In a rover's arm this link joins the first actuator to the second, whose axis crosses the first at a right angle. With z along the first axis from its parting plane, the second axis lies at z = 119, along x, and its parting plane is x = 0 with the actuator's case on the −x side. Each actuator end is 74.5 mm across and 11 long, with eight M3 threads round it 5.5 mm from the parting plane, and a 54.5 mm boss that reaches 22 mm. A ring of 81 mm bore covers each joint for 10 mm. Flat cables run inside from one boss to the other. Outside the cover ring the next link lies from x = 10 to 52, and it swings ±133° from straight up. Peak torque is 30 Nm; two links a year.

Two cups at a right angle, with a cable way between them, are a shape for milling. A casting would need a pattern for two pieces a year. I use 6061-T6.

Each cup grips its actuator in a 74.55 mm bore, and six countersunk M3 screws lie flush under the cover ring. At 30 Nm each screw carries about 134 N. Behind the second actuator the cup closes in a dome, with 2.2 mm of wall at its middle.

Between the cups the body leans toward −x. At z = 73 it ends 7 mm short of the first axis, so the next link swings past it.

The inside is cut from both ends: stepped ovals from below, a dome from the side, and a 20 × 36 mm slot that joins them for the cables. The waist is far stronger than 30 Nm needs, at 2 to 4 MPa in bending.

The part in build123d (millimetres):

```python
"""Shoulder."""

import math
from functools import cache
from build123d import *

PLAY = 0.05
SHOULDER_L = 119
LARGE = (74.5, 81, 83)
COLLAR_L, RING_HALF, JOINT_GAP, ARM_SCREW_AT, RING_ROOM, SEAT_LEDGE = 11, 10, 0.4, 5.5, 4.2, 2.5
THROAT_D = LARGE[0] - 2 * SEAT_LEDGE
SHOULDER = [(10, 0, 41.5, 41.5, 41.5), (30, -6, 36, 36, 40), (51, -16, 24, 27, 37.5), (73, -21, 15.5, 23, 37.5), (97, -17, 26, 29, 40.2), (119, -15, 38, 31, 41.5)]
SHOULDER_RELIEF = 49
SHOULDER_DOME = (21, 23.5, 20.3)
UNDERCUT_D = 78
UNDERCUT_FROM = 13
SHOULDER_STEPS, SHOULDER_WAY = [(-4.5, 35, 38, 15, 26), (-9.5, 29, 35, 26, 37), (-15, 22.5, 32, 37, 48)], (-22.5, 20, 36, 94)
CLEAR = {2: 2.4, 2.5: 2.9, 3: 3.4, 4: 4.5, 5: 5.5}  # ISO 273 clearance holes
LEAD_IN = 0.5
UP = (0, 0, 1)
TO_RIGHT = Rot(0, 90, 0)


def sin(angle):
    return math.sin(math.radians(angle))


def cos(angle):
    return math.cos(math.radians(angle))


def spot(at, out=UP):
    """The place of a screw or hole; its z points out of the work."""
    return Plane(at, z_dir=out).location


def radial(count, r, z, start=0):
    return [spot((r * cos(a), r * sin(a), z), (cos(a), sin(a), 0)) for a in (start + 360 * k / count for k in range(count))]


def lifted(spots, height):
    return [s * Pos(0, 0, height) for s in spots]


def holes(spots, d, depth):
    """Holes into the work, or out of it where depth is negative."""
    with Locations(*lifted(spots, -depth / 2)):
        Cylinder(d / 2, abs(depth), mode=Mode.SUBTRACT)


def outline(corners, plane=Plane.XY):
    """A polygon; a third number rounds that corner."""
    with BuildSketch(plane) as sketch:
        turn = sum(a[0] * b[1] - a[1] * b[0] for a, b in zip(corners, [*corners[1:], corners[0]]))
        Polygon(*[c[:2] for c in (corners if turn > 0 else corners[::-1])], align=None)
        for corner in corners:
            if len(corner) > 2:
                fillet(sketch.vertices().sort_by_distance((*corner[:2], 0))[0], corner[2])
    return sketch.sketch


def half_section(corners):
    """The section of a round piece from (diameter, z) corners; a third number chamfers that corner."""
    points = [Vector(c[0] / 2, c[1]) for c in corners]
    cut = []
    for k, (corner, p) in enumerate(zip(corners, points)):
        cut += [p + (points[(k + n) % len(points)] - p).normalized() * corner[2] for n in (-1, 1)] if len(corner) > 2 else [p]
    return outline([(p.X, p.Y) for p in cut], Plane.XZ)


def ring_section(bore, d, z0, z1):
    return half_section([(bore, z0), (d, z0), (d, z1), (bore, z1)])


def rounded(plane, w, h, r, at=((0, 0),)):
    with BuildSketch(plane) as sketch:
        with Locations(*at):
            RectangleRounded(w, h, r)
    return sketch.sketch


SUNK_D = {2: 4.48, 3: 6.72}  # ISO 10642


@cache
def make_round(bore, d, z0, z1):
    """A plain ring or disc, to add or to cut away."""
    with BuildPart() as ring:
        revolve(ring_section(bore, d, z0, z1), Axis.Z)
    return ring.part


def egg(plane, below, above, half):
    """Two half ellipses: below reaches along x."""
    with BuildSketch(plane) as sketch:
        with BuildLine():
            EllipticalCenterArc((0, 0), below, half, start_angle=-90, arc_size=180)
            EllipticalCenterArc((0, 0), above, half, start_angle=90, arc_size=180)
        make_face()
    return sketch.sketch


SHOULDER_JOINT = Pos(0, 0, SHOULDER_L) * TO_RIGHT
FLIP = Rot(180, 0, 0)


def actuator_screws(size, r, pairs=(90,)):
    """Four on a small actuator. A large one has eight holes and takes six screws: of the two further pairs, the one that a driver reaches."""
    return radial(4, r, ARM_SCREW_AT, 45) + [s for start in pairs if size == LARGE for s in radial(2, r, ARM_SCREW_AT, start)]


@cache
def collar_room(size, pair):
    """What the actuator, its countersunk screws and the joint ring take out of a link's end."""
    bore, seat = size[0] + PLAY, size[1]
    with BuildPart() as room:
        revolve(half_section([(0, 0), (bore + 1, 0), (bore + 1, JOINT_GAP), (bore, JOINT_GAP + LEAD_IN), (bore, COLLAR_L), (0, COLLAR_L)]), Axis.Z)
        revolve(ring_section(seat, seat + 2 * RING_ROOM, -RING_HALF, RING_HALF), Axis.Z)
        with Locations(*actuator_screws(size, seat / 2 - 0.25, [pair])):
            add(countersink())
    return room.part


@cache
def countersink():
    with BuildPart() as tool:
        revolve(half_section([(0, -5), (CLEAR[3], -5), (CLEAR[3], (CLEAR[3] - SUNK_D[3]) / 2), (SUNK_D[3], 0), (SUNK_D[3], 2), (0, 2)]), Axis.Z)
    return tool.part


def link_section(z, x, *sizes):
    return egg(Plane((x, 0, z)), *sizes)


def milled_skin(rows, end, frame, relief):
    """A link flows from its sections into a dome over the actuator; the joint ring's seat stands on a flat."""
    seat, away = LARGE[1], 1 if end is rows[0] else -1
    with BuildSketch(Plane.XY.offset(end[0])) as half:
        add(link_section(0, *end[1:]))
        Rectangle(2 * seat, seat, align=(Align.CENTER, Align.MAX), mode=Mode.SUBTRACT)
    with BuildPart() as skin:
        loft([link_section(*row) for row in rows])
        revolve(half.sketch, Axis((0, 0, end[0]), (-away, 0, 0)), 180)
        holes([frame * Pos(0, 0, RING_HALF)], 2 * relief, relief)
        add(frame * make_round(0, seat, JOINT_GAP, RING_HALF))
    return skin.part


@cache
def shoulder_skin():
    with BuildPart() as skin:
        add(milled_skin(SHOULDER, SHOULDER[-1], SHOULDER_JOINT * FLIP, SHOULDER_RELIEF))
        add(make_round(0, LARGE[1], JOINT_GAP, RING_HALF))
    return skin.part


def dome_room(undercut, straight, rise):
    r = THROAT_D / 2
    with BuildPart() as room:
        with BuildSketch(Plane.YZ):
            with BuildLine():
                Polyline((0, straight + rise), (0, 0), (r, 0), (r, straight))
                EllipticalCenterArc((0, straight), r, rise, start_angle=0, arc_size=90)
            make_face()
        revolve(axis=Axis.Z)
        add(make_round(0, UNDERCUT_D, UNDERCUT_FROM, undercut))
    return room.part


@cache
def make_shoulder():
    with BuildPart() as link:
        add(shoulder_skin())
        add([collar_room(LARGE, 0), *[SHOULDER_JOINT * FLIP * room for room in (collar_room(LARGE, 90), dome_room(*SHOULDER_DOME))]], mode=Mode.SUBTRACT)
        holes([Location()], THROAT_D, -SHOULDER_STEPS[0][3])
        for x, thick, wide, low, high in SHOULDER_STEPS:
            with BuildSketch(Plane((x, 0, low))):
                Ellipse(thick, wide)
            extrude(amount=high - low, mode=Mode.SUBTRACT)
        x, thick, wide, depth = SHOULDER_WAY
        extrude(rounded(Plane.XY, thick, wide, thick / 2 - 1, [(x, 0)]), depth, mode=Mode.SUBTRACT)
    return link.part


result = make_shoulder()
```
